Inside a circuit breaker, a rocking yoke links the plastic handle to the switching springs. Datum: its pivot, at ON; x across, z along the handle.
- Pivot: two 5 mm studs, x ±14.5 to ±16.2, on frame sides whose inner faces are at ±16.2
- Handle: seats at z 35.3; four 3 mm pegs at x ±5.7, y ±5.3 are staked through
- Spring pin: 4 mm, across the yoke at y −0.5, z 30; its ends stop the swing
- Two springs, 10.3 mm across, at x ±9.1; their hooks reach z 33.6
- A fixed 5 mm pin crosses the frame at y 10.4, z 17.1; the yoke swings 30.2° away from it
- After a trip, a lever's horn, 2 mm thick with a 1.8 mm tip radius, stands at x 0, y −2.8, z 34.3 on axes that have swung 14.6° from ON with the yoke, having come from −y
- 150 N on the handle's end, at z 65.2
- 100,000 a year

The legs have 1.95 mm between springs and frame. I bend a U from 1.5 mm DC01 in a progressive die, which leaves 0.25 mm to the springs and 0.2 mm to the frame. It is zinc plated. The spring pin's hole is drilled through both legs after bending, so that it lines up.

The web is 17 mm wide to take the handle's pegs, and its underside clears the spring hooks by 0.2 mm. Lower down the legs narrow to 10.6 mm. At full width they would run 0.6 mm into the fixed pin at ON. A slot 3.5 mm wide and 9 mm long lets the horn into the web.

With 150 N on the handle, the web is the weak place. It twists under 150 x 30.7 / 2 = 2,300 N mm a side, or about 180 MPa of shear. DC01 yields at 280 MPa at most, or about 160 in shear, so the web as drawn yields under this load and may take a set. Before it is made, the steel must change to HC420LA, still 1.5 mm thick, which yields at 420 MPa, or about 240 in shear. The set under 150 N must still be tested.

The part in CadQuery (millimetres):

```python
"""Handle yoke. About its pivot, the knob along z."""

from math import atan2, cos, degrees, dist, radians, sin
import cadquery as cq

WIDTH = 107
SHEET = 1.5
BEND_R = 1
LEVER_T = 2
PIN_D = 4
TENON_D = 3
ANCHOR = (4.5, 75.7)
YOKE = (-4.3, 47)  # the pivot; like ANCHOR, the spring pin at ON, it is (y, z) in the breaker's own axes
YOKE_X = 14.5
STUD_D = 5
KNOB_LEAN = 18
YOKE_TOP = 35.3
YOKE_WEB, PEGS = 17, (11.4, 10.6)


def polar(start, length, angle):
    return (start[0] + length * cos(radians(angle)), start[1] + length * sin(radians(angle)))


def heading(start, end):
    return degrees(atan2(end[1] - start[1], end[0] - start[0]))


def symmetric(half):
    return half + [(-x, y) for x, y in reversed(half)]


def block(x, top, radius):
    """A block from z = -10 up to the level top, its upper edges along y rounded."""
    return (
        cq.Workplane("XY", origin=(0, 0, -10))
        .box(2 * x, 40, top + 10, centered=(True, True, False))
        .edges("|Y and >Z")
        .fillet(radius)
    )


ANCHOR_IN_YOKE = polar((0, 0), dist(YOKE, ANCHOR), heading(YOKE, ANCHOR) + KNOB_LEAN)

top, half = YOKE_TOP - SHEET / 2, YOKE_WEB / 2

# The bent strip, then its outline seen along x
strip = block(YOKE_X + SHEET, YOKE_TOP, BEND_R + SHEET).cut(block(YOKE_X, YOKE_TOP - SHEET, BEND_R))
outline = (
    cq.Workplane("YZ", origin=(-20, 0, 0))
    .polyline(symmetric([(5.3, -5.3), (5.3, 19), (half, 27), (half, 40)]))
    .close()
    .extrude(40)
    .edges("|X")
    .edges("not >Z")
    .fillet(4)
)

# Holes along x
stud_holes = cq.Workplane("YZ", origin=(-WIDTH / 2, 0, 0)).circle((STUD_D + 0.2) / 2).extrude(WIDTH)
anchor_holes = (
    cq.Workplane("YZ", origin=(-WIDTH / 2, 0, 0))
    .moveTo(*ANCHOR_IN_YOKE)
    .circle((PIN_D + 0.1) / 2)
    .extrude(WIDTH)
)

peg_holes = (
    cq.Workplane("XY", origin=(0, 0, YOKE_TOP))
    .rarray(*PEGS, 2, 2)
    .circle((TENON_D + 0.2) / 2)
    .extrude(-1.5 * SHEET)
)

# clears the lever's horn after a trip
slot = (
    cq.Workplane("XY", origin=(0, -half, top))
    .box(LEVER_T + 1.5, YOKE_WEB + 1, 2 * SHEET)
    .edges("|Z")
    .fillet(0.75)
)

result = strip.intersect(outline).cut(stud_holes).cut(anchor_holes).cut(peg_holes).cut(slot)
```
